We need the cross wall that closes a small combat robot's frame at the rear and holds its battery; four a year. Millimetres: x rearward from the front axle, y from the centre line, z up from the floor.

The rails' inner faces lie at y ±36. Each has M3 screws at x 80, z 12.1 and 29.1, and mortises 2.3 deep at x 84.35–86.65, z 2.45–5.65 and 34.35–37.15. Axle screw tips stand 0.5 inside them at (86.15, 20.6). The floor plate's top is at z 2.6, with M2 screws at (80, ±31.5). The lid's underside falls 10° rearward through z 38.1 at x 84.5, with M2 screws at (82, ±31.5). A guard behind, on M3 screws at y ±30.5, z 20.6, brings 200 N forward. The battery, 16 × 51 × 20, has its base at z 4.6 and its back at x 84.5; a 10 wide strap and 2 mm end foams hold it.

Screws arrive from five directions, so the wall is a thin sheet with thick corners. It is printed in PA12 powder, which makes both in one piece. The sheet is 2 mm thick, from x 84.5 to 86.5, and runs out into 2 mm long tenons that place it in the rails.

At each end a block 9 mm wide reaches forward to x 75.5 and holds heat-set inserts for rail, floor and guard screws. The guard's screws enter these blocks, so 200 N in the guard's middle passes to four rail screws, at most about 50 N each, and doesn't bend the sheet.

The blocks stand 54 mm apart. That leaves 1.5 mm at each end of the battery and squeezes the 2 mm foam by a quarter. Slots 11 mm wide above and below the pack pass the strap. Two small bosses under the lid take its screws. A relief 4.5 mm across and 1 mm deep clears each axle screw's tip.

The model, in build123d:

```python
"""Rear wall. Carries battery and guard."""

from math import cos, radians, sqrt, tan
from build123d import *

LEFT, RIGHT = -1, 1
SIDES = (LEFT, RIGHT)
UNDER_TOP = (Align.CENTER, Align.CENTER, Align.MAX)
WHEELBASE = 86
TYRE_R = 20.6
DRIVE = (WHEELBASE / 2, 15.1)
BELT_L, BELT_PITCH, TEETH = 159, 3, 24  # S3M
BELT_SPAN = (BELT_L - TEETH * BELT_PITCH) / 2
AXLES = [(DRIVE[0] + k * sqrt(BELT_SPAN**2 - (TYRE_R - DRIVE[1]) ** 2), TYRE_R) for k in (-1, 1)]
HALF = 36  # centre line to a rail's inner face
GROUND = 1.1
SHEET_T = 1.5
FLOOR = GROUND + SHEET_T
TAIL_R = TYRE_R - FLOOR  # the tail touches deck and floor
DECK_ANGLE = 10
STEP_X = 18.5
TENON_L = 2
REAR_RAIL_SCREWS = [(80, TYRE_R + k * 8.5) for k in (-1, 1)]  # behind the rear wheel
BLOCK_W = 9
SMALL_BOSS = (6, 5.5)
WALL_X = (84.5, 86.5)
REAR_BLOCK_X, REAR_BLOCK_TOP = 75.5, 33
WALL_TENONS = [(WALL_X, (FLOOR, 5.5)), (WALL_X, (34.5, 37))]
BLOCK_Y = HALF - BLOCK_W / 2
GUARD_SCREW_Y = BLOCK_Y - 1  # the posts pass the tips of the rear axles' screws
LID_T = 1
REAR_LID_SCREWS = [(64.6, hand * BLOCK_Y) for hand in SIDES]  # with these the lid closes the frame to a box, which resists twisting
BATTERY = (16, 51, 20)
PAD = (15, 9, 2)
BATTERY_AT = (WALL_X[0] - BATTERY[0] / 2, 0, FLOOR + PAD[2])
BATTERY_TOP = BATTERY_AT[2] + BATTERY[2]
STRAP_W, STRAP_T = 10, 1
CLEAR = {2: 2.4, 3: 3.4, 4: 4.5}
INSERTS = {"M2": (2, 3, 4.2), "M3": (3, 4, 6.2), "long M3": (3, 6, 7.7), "M4": (4, 6, 7)}  # thread, length, depth of the hole
REAR_PLATE_SCREWS = [(80, hand * BLOCK_Y) for hand in SIDES]


def deck_z(x, below=0):
    """Height of the sloping deck, or of a plane that lies so far below it."""
    return TYRE_R + (TAIL_R - below) / cos(radians(DECK_ANGLE)) + (WHEELBASE - x) * tan(radians(DECK_ANGLE))


def across(at, out, hand=LEFT, turn=0):
    """A place on a cross axis, `out` from the centre line, with Z pointing to that side and X turned up from rearward."""
    return Plane((at[0], hand * out, at[1]), x_dir=(1, 0, 0), z_dir=(0, hand, 0)).location * Rot(0, 0, -hand * turn)


def under(at, z):
    """A place on a face that looks down."""
    return Pos(at[0], at[1], z) * Rot(180, 0, 0)


def behind(x, y, z):
    """A place on a face that looks rearward, with X across the robot and Y up."""
    return Plane((x, y, z), x_dir=(0, 1, 0), z_dir=(1, 0, 0)).location


DECK = Pos(STEP_X, 0, deck_z(STEP_X)) * Rot(0, DECK_ANGLE, 0)
WALL_INSERTS = {
    "M3": [across(at, HALF, hand) for hand in SIDES for at in REAR_RAIL_SCREWS] + [behind(WALL_X[1], hand * GUARD_SCREW_Y, TYRE_R) for hand in SIDES],
    "M2": [under(at, FLOOR) for at in REAR_PLATE_SCREWS] + [DECK * Pos(*at, -LID_T) for at in REAR_LID_SCREWS],
}


def block(xs, ys, zs, mode=Mode.ADD):
    """A box between two x, two y and two z."""
    with Locations((min(xs), min(ys), min(zs))):
        Box(abs(xs[1] - xs[0]), abs(ys[1] - ys[0]), abs(zs[1] - zs[0]), align=Align.MIN, mode=mode)


def outline(points, plane=Plane.XZ):
    with BuildSketch(plane) as sketch:
        with BuildLine():
            Polyline(*points, close=True)
        make_face()
    return sketch.sketch


def blind_hole(d, depth):
    Cylinder(d / 2, depth, align=UNDER_TOP, mode=Mode.SUBTRACT)


def insert_holes(inserts):
    for kind, places in inserts.items():
        d, _, depth = INSERTS[kind]
        with Locations(*places):
            blind_hole(d + 1, depth)


front, back = WALL_X
with BuildPart() as wall:
    extrude(outline([(front, FLOOR), (back, FLOOR), (back, deck_z(back, LID_T)), (front, deck_z(front, LID_T))]), amount=HALF, both=True)
    for hand in SIDES:
        block((REAR_BLOCK_X, front), (hand * HALF, hand * (HALF - BLOCK_W)), (FLOOR, REAR_BLOCK_TOP))
    with Locations(*[DECK * Pos(*at, -LID_T) for at in REAR_LID_SCREWS]):
        Box(SMALL_BOSS[0] + 1, SMALL_BOSS[0], SMALL_BOSS[1] + 1, align=UNDER_TOP)
    for xs, zs in WALL_TENONS:
        block(xs, (-HALF - TENON_L, HALF + TENON_L), zs)
    # Slots for the strap
    ys = [BATTERY_AT[1] + hand * (STRAP_W / 2 + 0.5) for hand in SIDES]
    block(WALL_X, ys, (FLOOR, BATTERY_AT[2]), Mode.SUBTRACT)
    block(WALL_X, ys, (BATTERY_TOP, BATTERY_TOP + STRAP_T + 0.5), Mode.SUBTRACT)
    with Locations(*[across(AXLES[1], HALF, hand) for hand in SIDES]):  # room for the tips of the axles' screws
        blind_hole(CLEAR[4], 1)
    insert_holes(WALL_INSERTS)

result = wall.part
```
